- Holds the nose of a 10 ml syringe between two arm plates and lets it swing through about 7°. The pivot axis is the datum.
- Syringe: barrel 17.1 mm across. Its nose sits 4.8 mm behind the axis, and a nozzle 9 mm long points backward with a 6.4 mm tube stretched over it. Nothing else may touch the nozzle.
- Plates: inner faces at ±21.2 mm from the middle, 3 mm thick, 8.2 mm holes.
- Pivots: on each side a sleeve 7.9 mm across and 6 mm long, held by an M6 x 16 screw, with 0.3 mm of play inside the plate and 0.8 mm under the head.
- Loads along the syringe: 30 N of push, 17 N of pull.
- The syringe is a wearing part, to be changed with a screwdriver.
- A cross block stands 32 mm behind the axis.
- Water may drip on it. 150 pieces a year.

Pushing is easy, since the barrel's nose lands on a floor. Pulling is what could draw the barrel out. I therefore make the socket a ring 20.8 mm across with a 1 mm slit, drawn shut by an M3 screw. With 60 N in the screw, friction holds about 2π × 60 × 0.27 = 100 N against 17. The nut sits captive in one ear, so the clamp needs no spanner.

The socket is 11.3 mm deep. Its floor has an 8 mm hole, which passes the tube and stays clear of the nozzle.

Arms 10.4 mm wide reach to 20.9 mm each side, for the play at the plates. Sleeve seats 1.9 mm deep put the screw heads where the plate stays free. The screw tips then end 9.0 mm from the middle, 0.45 mm short of the barrel.

PETG, printed solid with the socket upright, gives a round socket and layers along the arms. The M6 threads are tapped afterwards.

The model, in build123d:

```python
"""Elbow trunnion."""

from build123d import *

TAP_DRILL, TAP_EXTRA = 5, 1.5   # core hole of M6, and how far its cutter runs past the depth asked for; here both holes open into the socket
LEAD = 0.5                      # lead-in of bores and sockets
PLATE_T = 3
OUTER_Y = 25.2                  # inner faces of the next plates outside the two arm plates
END_PLAY = 0.3                  # between a block that swings and each plate, whatever the sheet's thickness
HEAD_PLAY = 0.8                 # outside the plate, under the screw's head
SLEEVE_L = 6
SEAT_D = 8.1
DRAG_T = 1
UPPER_Y = OUTER_Y - DRAG_T - PLATE_T        # inner faces of the upper-arm plates
NARROW_Y = UPPER_Y - END_PLAY               # ends of what swings between the upper-arm plates
RAM_HEAD = END_PLAY + PLATE_T + HEAD_PLAY   # from such an end to its screw's head
BARREL_D = 17.1
ARM_T, ARM_Y, BOSS_D = 10.4, 22.7, 10
TRUNNION_L, TRUNNION_RING_D = 13, 20.8
SOCKET_Z = -4.8                             # where the barrel's nose seats
NOZZLE_HOLE_D = 8                           # the tube passes through it
SLIT_W, EAR_REACH, EAR_TOP = 1, 16.6, 4.3
EAR_T, NUT_EAR_T = 2.6, 6.4
NUT_AF, NUT_T = 5.5, 2.4                    # ISO 4032, captive in a slot
CLAMP_X = -13.4
CLAMP_CLEAR_D = 3.4
SLOT_PLAY = 0.2
CLAMP_Y = SLIT_W / 2 + EAR_T
TOP_DOWN = (Align.CENTER, Align.CENTER, Align.MAX)
RAM_SEAT = SLEEVE_L - RAM_HEAD


def hole_tool(plane, d, depth, lead=LEAD):
    """A flat-bottomed hole with a lead-in, down from the plane's origin."""
    with BuildPart() as tool:
        with Locations(plane):
            Cylinder(d / 2, depth, align=TOP_DOWN)
            Cone(d / 2, d / 2 + lead, lead, align=TOP_DOWN)
    return tool.part


def side_mouths(half, places=((0, 0),)):
    """The mouths of holes that come from both sides, at (x, z)."""
    return [Plane((x, s * half, z), z_dir=(0, s, 0)) for x, z in places for s in (1, -1)]


def tapped(plane, depth, seat=0):
    """The core hole of an M6 thread, as it is printed for the tap, behind a sleeve's seat or a lead-in."""
    with BuildPart() as tool:
        add(hole_tool(plane, TAP_DRILL, depth + TAP_EXTRA))
        if seat:
            with Locations(plane):
                Cylinder(SEAT_D / 2, seat, align=TOP_DOWN)
    return tool.part


half = NARROW_Y
seat = RAM_SEAT

with BuildPart() as block:
    with BuildSketch():
        Rectangle(ARM_T, 2 * min(half, ARM_Y))
        Circle(TRUNNION_RING_D / 2)
    extrude(amount=TRUNNION_L / 2, both=True)
    if half > ARM_Y:
        Cylinder(BOSS_D / 2, 2 * half, rotation=(90, 0, 0))
    with Locations((-EAR_REACH, -SLIT_W / 2 - NUT_EAR_T, -TRUNNION_L / 2)):
        Box(EAR_REACH, NUT_EAR_T + SLIT_W + EAR_T, TRUNNION_L / 2 + EAR_TOP, align=Align.MIN)
    add(hole_tool(Plane.XY.offset(TRUNNION_L / 2), BARREL_D, TRUNNION_L / 2 - SOCKET_Z), mode=Mode.SUBTRACT)
    Hole(NOZZLE_HOLE_D / 2)
    with Locations((-EAR_REACH / 2, 0, 0)):
        Box(EAR_REACH, SLIT_W, TRUNNION_L, mode=Mode.SUBTRACT)
    with Locations((CLAMP_X, 0, 0)):
        Cylinder(CLAMP_CLEAR_D / 2, 2 * NUT_EAR_T + SLIT_W, rotation=(90, 0, 0), mode=Mode.SUBTRACT)
    with BuildSketch(Plane.XZ.offset(CLAMP_Y)):         # the nut's slot
        with Locations((CLAMP_X, 0)):
            RegularPolygon((NUT_AF + SLOT_PLAY) / 2, 6, major_radius=False)
            Rectangle(EAR_REACH + CLAMP_X, NUT_AF + SLOT_PLAY, align=(Align.MAX, Align.CENTER))
    extrude(amount=NUT_T + SLOT_PLAY, mode=Mode.SUBTRACT)
    add([tapped(mouth, half - NOZZLE_HOLE_D / 2, seat) for mouth in side_mouths(half)], mode=Mode.SUBTRACT)

result = block.part
```
